A robot's forearm uses this hollow shaft at each end to pass up to 104 N m to the wrist's bend axis, at about 1,800 rpm in grease, while a separate 20 mm shaft turns inside it. Measured from its head, gears with 35 mm bores press on over the first 22 mm, 35 mm bore bearings and seal sleeves follow as far as 201 mm, and a hub with a 33-tooth, module 1 spline engages the last 30 mm before 394 mm. It must also hold the inner shaft's seal, 30 mm outside and 5 mm wide, in its head, and a bearing 27 mm outside and 4 mm wide in its tail. The yearly need is 1,600.

Everything pressed on the outside has the same bore, so the journal is one straight 35 mm k5 diameter, ground for 201 mm and no further. Beyond that the shaft is 34.8 mm, which lets rings slide on freely.

A 24 mm bore leaves 2 mm all round the inner shaft. It opens to 30 mm for the seal at the head and to a 27 mm M6 seat for the tail bearing.

At the tail, 30 mm of spline is hobbed into the shaft, with a 30.3 mm neck for the hob to run out. There 104 N m gives about 31 MPa in shear. The spline's end tapers to the roots so that it enters the hub without being seen.

The key seat leaves only 2 mm above the bore, so the gear's tight fit carries the torque and the key is a reserve. Tempered 42CrMo4 is turned, keyed, ground and hobbed last.

The model, in build123d:

```python
"""Quill."""

import math
from collections import namedtuple
from build123d import *

Facing = namedtuple("Facing", "at d inner", defaults=[0])  # a round or ring-shaped face
Flat = namedtuple("Flat", "at length width")  # a face within a rectangle
Seat = namedtuple("Seat", "at d depth")  # a bore with a lead-in
Spigot = namedtuple("Spigot", "at d depth outer")  # a journal with a lead-in, and its shoulder
Groove = namedtuple("Groove", "at d cord")  # in a face, for an O-ring of that bore and cord
Gap = namedtuple("Gap", "at length width depth")  # between the prongs of a fork
ArcSlots = namedtuple("ArcSlots", "at d width depth spans")  # round-ended, on a circle; spans: (from, to) in degrees
KeySeat = namedtuple("KeySeat", "d z length")  # in a shaft along z, on its +x side
Keyway = namedtuple("Keyway", "d z0 z1 width rise", defaults=[6, 2.8])  # in a hub; DIN 6885
Neck = namedtuple("Neck", "d z0 z1")  # a round-cornered relief in a shaft
ClipGroove = namedtuple("ClipGroove", "d z0 z1")  # in a shaft, for a circlip; DIN 471
Spline = namedtuple("Spline", "d end way length", defaults=[30])  # on the end of a shaft that points this way along z
Holes = namedtuple("Holes", "at spots d depth kind sink fine", defaults=["clear", None, None])  # sink: counterbore (d, depth); fine: pitch
Races = namedtuple("Races", "d levels ball outer", defaults=[False])  # two rows of balls, each as one bead
Teeth = namedtuple("Teeth", "count z0 z1")
WAYS = {"+X": (1, 0, 0), "-X": (-1, 0, 0), "+Y": (0, 1, 0), "-Y": (0, -1, 0), "+Z": (0, 0, 1), "-Z": (0, 0, -1)}


def on(way, x=0, y=0, z=0):
    """The plane through a point that faces along an axis."""
    return Plane((x, y, z), x_dir=(0, 0, 1) if "X" in way else (1, 0, 0), z_dir=WAYS[way])


def polar(radius, angle):
    return radius * math.cos(math.radians(angle)), radius * math.sin(math.radians(angle))


def mirrored(half):
    """A whole outline from the corners on one side of its first axis."""
    return half + [(u, -v, *rest) for u, v, *rest in reversed(half) if v]


def sleeve(outside, bore, z0, z1):
    return [(bore, z0), (outside, z0), (outside, z1), (bore, z1)]


STOCK = 4
FACE_CLEAR = 9  # what a cutter clears above a machined face
LEAD_IN = 0.6
WIDE_PLAY = 0.2
DRILLED = 16  # smaller bores are left as drilled, without a lead-in
PITCH = {4: 0.7, 5: 0.8, 6: 1, 8: 1.25, 10: 1.5, 12: 1.75, 16: 2, 20: 2.5}
TAP_RUN_OUT = 2.5  # pitches of drilled hole under a thread
DRILL_POINT = 0.3  # length of a 118 degree point, in diameters
KEY, KEY_DEPTH, SHORT_KEY = 6, 3.5, 14  # a gear's tight fit carries its torque, and the key backs it up
PRESSURE_ANGLE = 20
BACKLASH = 0.08
SPLINE_MODULE, SPLINE_PLAY, SPLINE_LEAD, SPLINE_NECK, NECK_RADIUS = 1, 0.04, 4, 12, 1.5  # the hob runs out in the neck
LIMITS = {"k5": {20: (2, 11), 35: (2, 13), 50: (2, 13), 55: (2, 15), 100: (3, 18)},
          "g5": {20: (-16, -7)}, "g6": {100: (-34, -12)}, "g8": {120: (-66, -12)}, "G6": {55: (10, 29), 80: (10, 29)},
          "M6": {27: (-17, -4), 42: (-20, -4), 44: (-20, -4), 55: (-24, -5), 80: (-24, -5)},
          "N6": {55: (-33, -14), 80: (-33, -14), 110: (-38, -16)}, "P7": {125: (-68, -28), 180: (-68, -28)}}
GROOVES = {4: (5.2, 3.2), 2: (2.8, 1.55)}  # width and depth for each cord


def fit(d, band):
    """A journal or seat is drawn in the middle of its band."""
    return round(d + sum(LIMITS[band][d]) / 2000, 2)


SPINDLE_D, QUILL_D, SLEEVE_D = 20, 35, 55
SPINDLE_JOURNAL, QUILL_JOURNAL, SLEEVE_JOURNAL = (fit(d, "k5") for d in (SPINDLE_D, QUILL_D, SLEEVE_D))
SPINDLE_SEAT, SPINDLE_TAIL_SEAT, QUILL_SEAT, QUILL_TAIL_SEAT, SLEEVE_SEAT = (fit(d, "M6") for d in (42, 27, 55, 44, 80))
QUILL_LENGTH = 394
QUILL_GROUND = 201


def spline_neck(spline):
    d, end, way, length = spline
    return Neck(d - 4.7 * SPLINE_MODULE, *sorted(end - way * z for z in (length, length + SPLINE_NECK)))


def spline_end(spline):
    """The corners of a shaft's profile from its neck to its end. The tips are turned down, so that bearings pass over them, and the
    teeth are tapered to their roots, so that they find the hub's gaps."""
    d, end, way, length = spline
    return [(d - WIDE_PLAY, end - way * (length + SPLINE_NECK)), (d - WIDE_PLAY, end - way * SPLINE_LEAD), (spline_neck(spline).d, end)]


def spline_teeth(spline):
    d, end, way, length = spline
    return Teeth(d // SPLINE_MODULE - 2, *sorted((end, end - way * length)))


QUILL_SPLINE = Spline(QUILL_D, QUILL_LENGTH, 1)
QUILL = [(24, 5), (30, 5), (30, 0), (QUILL_JOURNAL, 0), (QUILL_JOURNAL, QUILL_GROUND), (QUILL_D - WIDE_PLAY, QUILL_GROUND + 1),
         *spline_end(QUILL_SPLINE)[1:], (SPINDLE_TAIL_SEAT, QUILL_LENGTH), (SPINDLE_TAIL_SEAT, QUILL_LENGTH - 4), (24, QUILL_LENGTH - 4)]
QUILL_KEY = KeySeat(QUILL_JOURNAL, 14, SHORT_KEY)


def outline(corners, at=Plane.XY):
    """A sketch through corners (u, v) or (u, v, radius)."""
    points = [c[:2] for c in corners]
    if sum(a[0] * b[1] - a[1] * b[0] for a, b in zip(points, points[1:] + points[:1])) < 0:
        points.reverse()
    with BuildSketch(at, mode=Mode.PRIVATE) as sketch:
        Polygon(*points, align=None)
        for u, v, radius in (c for c in corners if len(c) == 3):
            fillet(sketch.vertices().sort_by_distance((u, v, 0))[0], radius)
    return sketch.sketch


def chamfered(profile, size=LEAD_IN):
    """A turned profile with its square outside corners broken."""
    points = [Vector(d / 2, z) for d, z in profile]
    sense = sum(a.cross(b).Z for a, b in zip(points, points[1:] + points[:1]))
    broken = []
    for before, corner, after in zip(points[-1:] + points, points, points[1:] + points[:1]):
        come, go = corner - before, after - corner
        square = 2 * corner.X > DRILLED and come.cross(go).Z * sense > 0 and abs(come.dot(go)) < 1e-6 and min(come.length,
                go.length) > 2.5 * size
        broken += [corner - come.normalized() * size, corner + go.normalized() * size] if square else [corner]
    return [(2 * p.X, p.Y) for p in broken]


def turned(profile, at=Plane.XY, mode=Mode.ADD, arc=360):
    """Revolves a profile of (diameter, z) about the plane's z axis."""
    section = Plane(at.origin, x_dir=at.x_dir, z_dir=-at.y_dir)
    return revolve(outline([(d / 2, *rest) for d, *rest in profile], section), Axis(at.origin, at.z_dir), arc, mode=mode)


def prism(corners, z0, z1, at=Plane.XY, mode=Mode.ADD):
    extrude(outline(corners, at.offset(z0)), z1 - z0, dir=at.z_dir, mode=mode)


def pitch_of(holes):
    return holes.fine or PITCH[holes.d]


def hole_profile(holes):
    d, depth = holes.d, holes.depth
    top = [(0, STOCK), (d, STOCK)]
    if holes.sink:
        wide, deep = holes.sink
        top = [(0, STOCK), (wide, STOCK), (wide, -deep), (d, -deep)]
    if holes.kind == "tap":
        core, floor = round(d - pitch_of(holes), 1), depth + TAP_RUN_OUT * pitch_of(holes)
        return top + [(d, -depth), (core, -depth), (core, -floor), (0, -floor)]
    floor = depth if holes.kind in ("ream", "bore") else depth + 1
    return top + [(d, -floor), (0, -floor - DRILL_POINT * d * (holes.kind == "pointed"))]


def machine(*groups):
    """Cuts lists of machined features from the part being built."""
    for cut in (cut for group in groups for cut in group):
        match cut:
            case Facing(at, d, inner):
                turned(sleeve(d, inner, 0, FACE_CLEAR), at, Mode.SUBTRACT)
            case Flat(at, length, width):
                with Locations(at.offset(FACE_CLEAR / 2)):
                    Box(length, width, FACE_CLEAR, mode=Mode.SUBTRACT)
            case Seat(at, d, depth):
                mouth = d + 2 * LEAD_IN
                turned([(0, 1), (mouth, 1), (mouth, 0), (d, -LEAD_IN), (d, -depth), (0, -depth)], at, Mode.SUBTRACT)
            case Spigot(at, d, depth, outer):
                tip = d - 2 * LEAD_IN
                turned([(tip, 1), (tip, 0), (d, -LEAD_IN), (d, -depth), (outer, -depth), (outer, 1)], at, Mode.SUBTRACT)
            case Groove(at, d, cord):
                width, depth = GROOVES[cord]
                turned(sleeve(d + 2 * width, d, -depth, 1), at, Mode.SUBTRACT)
            case Gap(at, length, width, depth):
                with Locations(at.offset(-depth / 2)):
                    Box(length, width, depth, mode=Mode.SUBTRACT)
            case ArcSlots(at, d, width, depth, spans):
                with BuildSketch(at, mode=Mode.PRIVATE) as slots:
                    for start, end in spans:
                        SlotArc(Edge.make_circle(d / 2, start_angle=start, end_angle=end), width)
                extrude(slots.sketch, depth, dir=-at.z_dir, mode=Mode.SUBTRACT)
            case KeySeat(d, z, length):
                with BuildSketch(on("+X", d / 2 - KEY_DEPTH, 0, z), mode=Mode.PRIVATE) as slot:
                    SlotOverall(length, KEY)
                extrude(slot.sketch, KEY_DEPTH, mode=Mode.SUBTRACT)
            case Keyway(d, z0, z1, width, rise):
                prism(mirrored([(0, width / 2), (d / 2 + rise, width / 2)]), z0, z1, mode=Mode.SUBTRACT)
            case Neck(d, z0, z1):
                turned([(d, z0, NECK_RADIUS), (d + 8, z0), (d + 8, z1), (d, z1, NECK_RADIUS)], mode=Mode.SUBTRACT)
            case ClipGroove(d, z0, z1):
                turned(sleeve(d + 8, d, z0, z1), mode=Mode.SUBTRACT)
            case Spline():
                machine([spline_neck(cut)])
                count, z0, z1 = spline_teeth(cut)
                add(tooth_gaps(Teeth(count, z0 - NECK_RADIUS, z1 + NECK_RADIUS), SPLINE_MODULE, SPLINE_PLAY), mode=Mode.SUBTRACT)
            case Races(d, levels, ball, outer):
                with Locations(*[(0, 0, z) for z in levels]):
                    Torus(d / 2, ball / 2 + 0.03 * outer, mode=Mode.SUBTRACT if outer else Mode.ADD)
            case Holes():
                drill = turned(hole_profile(cut), mode=Mode.PRIVATE)
                with Locations(cut.at), Locations(*cut.spots):
                    add(drill, mode=Mode.SUBTRACT)


def turned_part(profile, *cuts):
    with BuildPart() as part:
        turned(chamfered(profile))
        machine(cuts)
    return part.part


def half_tooth(count, module, radius, backlash=BACKLASH):
    """Half the angle, in degrees, that an involute tooth takes up at a radius."""
    pitch_radius, pressure = module * count / 2, math.radians(PRESSURE_ANGLE)
    there = math.acos(min(1, pitch_radius * math.cos(pressure) / radius))
    return math.degrees((math.pi * module / 2 - backlash) / (2 * pitch_radius) + math.tan(pressure) - pressure - math.tan(there) + there)


def tooth_gaps(teeth, module, backlash):
    pitch_radius = module * teeth.count / 2
    root, tip = pitch_radius - 1.25 * module, pitch_radius + 1.1 * module
    start = max(root, pitch_radius * math.cos(math.radians(PRESSURE_ANGLE)))
    foot, *flank = [polar(r, 180 / teeth.count - half_tooth(teeth.count, module, r, backlash)) for r in (root, start, pitch_radius, tip)]
    with BuildPart(mode=Mode.PRIVATE) as gaps:
        with BuildSketch(Plane.XY.offset(teeth.z0)):
            with PolarLocations(0, teeth.count, 180 / teeth.count):
                add(tooth_gap([foot], flank))
        extrude(amount=teeth.z1 - teeth.z0, dir=(0, 0, 1))
    return gaps.part


def tooth_gap(floor, flank, at=Plane.XY):
    """The gap between two teeth, from the corners of its floor and an odd number of points on one flank."""
    with BuildSketch(at, mode=Mode.PRIVATE) as gap:
        with BuildLine():
            Polyline(*dict.fromkeys([(floor[0][0], 0), *floor, flank[0]]))
            for k in range(0, len(flank) - 1, 2):
                ThreePointArc(*flank[k:k + 3])
            Line(flank[-1], (flank[-1][0], 0))
            mirror(about=Plane.XZ)
        make_face()
    return gap.sketch


result = turned_part(QUILL, QUILL_KEY, QUILL_SPLINE)
```
